- Pivot and cover for one side of a toy robot's lifting visor, which must stay where a child leaves it.
- Datum: the pivot axis, with x outward from the helmet's middle.
- Helmet: a 5.7 mm hole, inward from a flat seat at x = 24.0. The hole lies half in each helmet shell, and the cap goes in after they are closed.
- Visor: an eye with a 7.25 mm bore and its outer face at x = 25.7. It turns through 80 degrees and can move inward slightly until it meets the helmet.
- Friction: a bought rubber ring, 8 mm bore and 1.5 mm cord, bears on the eye's outer face.
- The visor's weight needs under 5 mN m.
- Two per robot: 200,000 a year.

One piece must carry the visor, squeeze the ring and hide both. I turn those jobs into steps on a single peg, moulded in blue ABS and cemented into the helmet.

- **Peg:** 5.6 mm, 3.5 mm long beyond its step, in the 5.7 mm hole.
- **Journal:** 7 mm, on which the eye turns with 0.25 mm of play. The step at its end stops on the helmet's seat, so the push of assembly does not set the friction.
- **Ring groove:** 0.8 mm deep. With the 0.3 mm gap to the visor, the ring has 1.1 mm of room and starts with 0.4 mm of squeeze. Some is lost as it pushes the eye onto the helmet. The holding torque is to be tested.
- **Cover:** 18 mm across, with a shallow ring in its face.

The peg is cored from its tip, which leaves a 1.2 mm wall and avoids a sink mark in the cover.

CAD program (build123d, mm):

```python
"""Ear cap. Z runs outward along the pivot axis, from the cover's underside at the brief's x = 26."""

import math
from functools import cache
from build123d import *

ear_d = 18
ear_face = 26
ear_peg, ear_journal, ear_seat = 5.6, 7, 24.05  # the ear cap's stepped peg, and the collar on which its step stops
visor_gap = 0.3
ring_tight = 1.1  # the ring's room, before the visor's end play gives some of the squeeze back


def mitre(a, b, c, first, second):
    """Corner b, after the sides ab and bc have moved to their left by first and second."""
    (ux, uy), (vx, vy) = [((q[0] - p[0]) / math.dist(p[:2], q[:2]), (q[1] - p[1]) / math.dist(p[:2], q[:2])) for p, q in ((a, b), (b, c))]
    along, across = (second - first) * (ux * vy - uy * vx), (first + second) / (1 + ux * vx + uy * vy) / 2
    along /= -max(1 - ux * vx - uy * vy, 0.3) * (1 + ux * vx + uy * vy) * 2
    return b[0] - (uy + vy) * across + (ux + vx) * along, b[1] + (ux + vx) * across + (uy + vy) * along


def contour(points, inset=0.0, z=0.0):
    """A closed outline through corners (x, y) or (x, y, radius), moved inward by inset."""
    if sum(p[0] * q[1] - p[1] * q[0] for p, q in zip(points, [*points[1:], points[0]])) < 0:
        points = points[::-1]
    corners = [Vector(*mitre(points[k - 1], p, points[(k + 1) % len(points)], inset, inset), z) for k, p in enumerate(points)]
    turns = []
    for k, (p, b) in enumerate(zip(points, corners)):
        u, v = (b - corners[k - 1]).normalized(), (corners[(k + 1) % len(points)] - b).normalized()
        half = math.radians(u.get_angle(v)) / 2
        radius = max(p[2] - math.copysign(1, u.cross(v).Z) * inset, 0.2) if len(p) > 2 else 0
        reach = radius * math.tan(half)
        turns.append((b - u * reach, b + (v - u).normalized() * radius * (1 / math.cos(half) - 1), b + v * reach) if radius else (b,))
    edges = []
    for turn, following in zip(turns, [*turns[1:], turns[0]]):
        edges += [Edge.make_three_point_arc(*turn)] if len(turn) > 1 else []
        edges.append(Edge.make_line(turn[-1], following[0]))
    return Wire(edges)


@cache
def make_ear_cap():
    # The O-ring sits on the inner wall of the groove, and is squeezed onto the visor as the cap is pushed home
    r, peg, journal, step, groove = ear_d / 2, ear_peg / 2, ear_journal / 2, ear_seat - 0.05 - ear_face, ring_tight - visor_gap
    with BuildPart() as cap:
        with BuildSketch(Plane.XZ):
            add(Face(contour([(0, 1.4), (peg - 1.3, 1.4), (peg - 1.2, -5.5), (peg - 0.35, -5.5), (peg - 0.05, -5.2), (peg + 0.02, step), (journal - 0.2, step),
                              (journal - 0.02, step + 0.3), (journal, 0), (3.98, 0), (4, groove), (5.9, groove), (5.92, 0), (r, 0), (r - 0.1, 1.7),
                              (r - 1.5, 2.9), (r - 3, 2.9), (r - 3.4, 2.3), (r - 4.4, 2.3), (r - 5, 2.9), (0, 3.1)])))
        revolve(axis=Axis.Z)
    return cap.part


result = make_ear_cap()
```
